- End cap without cables for a dry electronics bottle: 70 MPa in service at 7,000 m, 89 MPa in proof.
- Datum: the tube's end face and axis.
- Tube: 250 outside, bored 202 for 36 mm, six M8 threads on a 226 circle, every 60°.
- Seals: two O-rings, 194 x 5.
- The rack inside comes within 49 mm of the end face.
- Two fittings need a way to the inside, each 5/8-18 and 22 across flats: a relief valve that opens at 0.7 bar from within, and a plug for vacuum tests.
- A zinc anode, 70 across, is fixed outside by one M10 screw.
- The cap must come off after weeks under pressure without prising.
- Two a year, in sea water.

I treat the cap as a flat disc resting on the tube's rim at radius 101. With a 30 mm flange and a 35 mm plug it would be 65 thick, and the middle would see 1.24 x 70 x (101/65)² = 209 MPa. The two fittings sit 70 mm from the centre, where the stresses would be 151 and 109. At the edge of an 11 mm bore that becomes 3 x 151 - 109 = 344 MPa. 7075-T6 plate this thick yields near 420 and would carry it, but the proof test's 437 passes that by 4%. So the flange is 35 mm. At 70 thick the edge of the bore sees 344 x (65/70)² = 297 in service and 437 x (65/70)² = 377 in the proof test, 10% under the yield.

It is turned from plate, drilled and anodised. Two grooves, 6.6 wide, leave 4 mm for the 5 mm rings, a squeeze of a fifth. The plug runs with 0.04 mm clearance a side.

The sea holds the cap on, so six M8 screws are enough for the relief valve's 0.7 bar. They are 50 long, to reach 15 mm into the tube. Two M8 threads between them take jacking screws that push the cap off squarely. The anode's thread is blind, so it opens no leak path.

The model, in CadQuery:

```python
"""Blind cap."""

import cadquery as cq

BOTTLE_D = 250
BOTTLE_BORE = 200
CAP_T, CAP_PLUG, LEAD_BORE = 35, 35, 11  # flange and plug together bear the proof test
CAP_HOLES_R = 113
CAP_VENTS, CAP_ANODE = ((-70, 0), (70, 0)), (0, 60)
SOCKET_D, SOCKET_PITCH = 15.875, 1.411  # 5/8-18 UNF, for the relief valve and the plug
PITCH = {3: 0.5, 4: 0.7, 5: 0.8, 6: 1, 8: 1.25, 10: 1.5, 12: 1.75, 16: 2}
CLEAR = {3: 3.4, 4: 4.5, 5: 5.5, 6: 6.6, 8: 9, 10: 11, 12: 13.5, 16: 17.5}


def tap(body, spots, d, depth, pitch=None):
    """Blind threads, with the core hole two pitches deeper."""
    pitch = pitch or PITCH[d]
    return (
        body.pushPoints(spots).hole(d, depth)
        .pushPoints(spots).hole(d - pitch, depth + 2 * pitch)
    )


def groove(radius, floor, start, end):
    """Four points of a half section: a groove from start to end."""
    return [(radius, start), (floor, start), (floor, end), (radius, end)]


SEAL_R = BOTTLE_BORE / 2 + 1
PLUG_R = SEAL_R - 0.04
CAP_GROOVES = (9, 22)
CAP_OUTSIDE = cq.Plane(origin=(0, 0, -CAP_T), xDir=(1, 0, 0), normal=(0, 0, -1))
BOTTLE_CAP = [
    (0, -CAP_T),
    (BOTTLE_D / 2 - 2, -CAP_T),
    (BOTTLE_D / 2, -CAP_T + 2),
    (BOTTLE_D / 2, 0),
    (PLUG_R, 0),
    *[p for z in CAP_GROOVES for p in groove(PLUG_R, SEAL_R - 4, z, z + 6.6)],
    (PLUG_R, CAP_PLUG - 1.5),
    (PLUG_R - 1.5, CAP_PLUG),
    (0, CAP_PLUG),
]


def bottle_cap(ports):
    """Two screws in its jacking threads push it off the tube."""
    body = (
        cq.Workplane("XZ")
        .polyline(BOTTLE_CAP).close()
        .revolve(360, (0, 0, 0), (0, 1, 0))
        .copyWorkplane(cq.Workplane("XY"))
        .polarArray(CAP_HOLES_R, 0, 360, 6).hole(CLEAR[8], CAP_T)
        .polarArray(CAP_HOLES_R, 90, 360, 2).hole(8, CAP_T)
        .copyWorkplane(cq.Workplane(CAP_OUTSIDE))
        .pushPoints(ports).hole(LEAD_BORE, CAP_T + CAP_PLUG)
    )
    return tap(body, ports, SOCKET_D, 14, SOCKET_PITCH)


result = tap(bottle_cap(CAP_VENTS), [CAP_ANODE], 10, 13)
```
